The rearmost rib in a display dinosaur's trunk stands on a single central spoke, so it can turn about that spoke when someone pushes one flank. Design the piece that stops this.

Datum is the rib's centre, in its upright plane. The rib is a 6 mm steel rod bent to an oval, 282 mm wide over the outside, whose upper half circle is centred 60 mm above the datum. The spoke stands on a 40 mm square steel tube that runs fore and aft. The tube's top face is 127 mm above the datum at the rib and rises 13.2° toward the front. The space behind the rib is free.

A hand may push one flank fore or aft with 30 N. Nothing may stick out beyond the rib, because foam lies against it. 30 a year, dry inside the body.

A straight bar across the tube, touching both flanks of the rib, is enough. It lies on the tube's top just behind the rib, so its centre is about 128.5 mm above the datum. At that height the rib's two flanks are 240 mm apart between rod centres. I saw the bar to 242 mm: it laps both flanks for welding, yet its ends stay inside the rib's outer face and clear of the foam. It is welded to the tube's top as well, or it would turn with the rib.

It is 6 mm mild steel rod. With 30 N at the widest point of one flank, the near lap takes at most 30 × 138 / 120 = 35 N. The bar bends over the 100 mm from the tube's edge to the lap, which gives 35 × 100 / 21.2 = 165 MPa, below the 235 MPa yield. Bends or end fittings would add work and hold no better.

The part in CadQuery (millimetres):

```python
"""Trunk stay A, the bar behind the rearmost rib. It is drawn upright along z with one end at the origin; in place it lies across the tube."""

import math
import cadquery as cq

TRUNK_HOOPS = [(-192, 1305, 0, 141, 120), (-105, 1322, 0, 146, 142), (135, 1379, 0, 150, 216), (240, 1408, 0, 180, 160), (345, 1433, 0, 192, 136), (458, 1449, 0, 184, 136), (535, 1460, 0, 170, 144)]
TRUSS_TUBE = (40, 2.5)
ROD_D = 6
TRUSS_X = (-240, 610)
TRUSS_RISE = 200
UPPER_CHORD_Z = 1400

TRUSS_SLOPE = math.degrees(math.atan2(TRUSS_RISE, TRUSS_X[1] - TRUSS_X[0]))
CHORD_HALF = TRUSS_TUBE[0] / 2 / math.cos(math.radians(TRUSS_SLOPE))


def chord_z(x, start):
    return start + (x - TRUSS_X[0]) * math.tan(math.radians(TRUSS_SLOPE))


def spine_top(oval):
    """The height at which the upper chord passes through a hoop, and its rise in degrees."""
    return chord_z(oval[0], UPPER_CHORD_Z) + CHORD_HALF, TRUSS_SLOPE


def stay_height(oval):
    """A stay lies across the spine just behind its hoop, and laps it at both ends."""
    top, rise = spine_top(oval)
    return top - oval[1] + ROD_D * (0.5 - math.sin(math.radians(rise))) / math.cos(math.radians(rise))


def stay_length(oval):
    return int(2 * math.sqrt((oval[3] - ROD_D / 2) ** 2 - max(stay_height(oval) - oval[4] / 2, 0) ** 2)) + 3


d = ROD_D
length = stay_length(TRUNK_HOOPS[0])

result = cq.Workplane("XY").circle(d / 2).extrude(length)
```
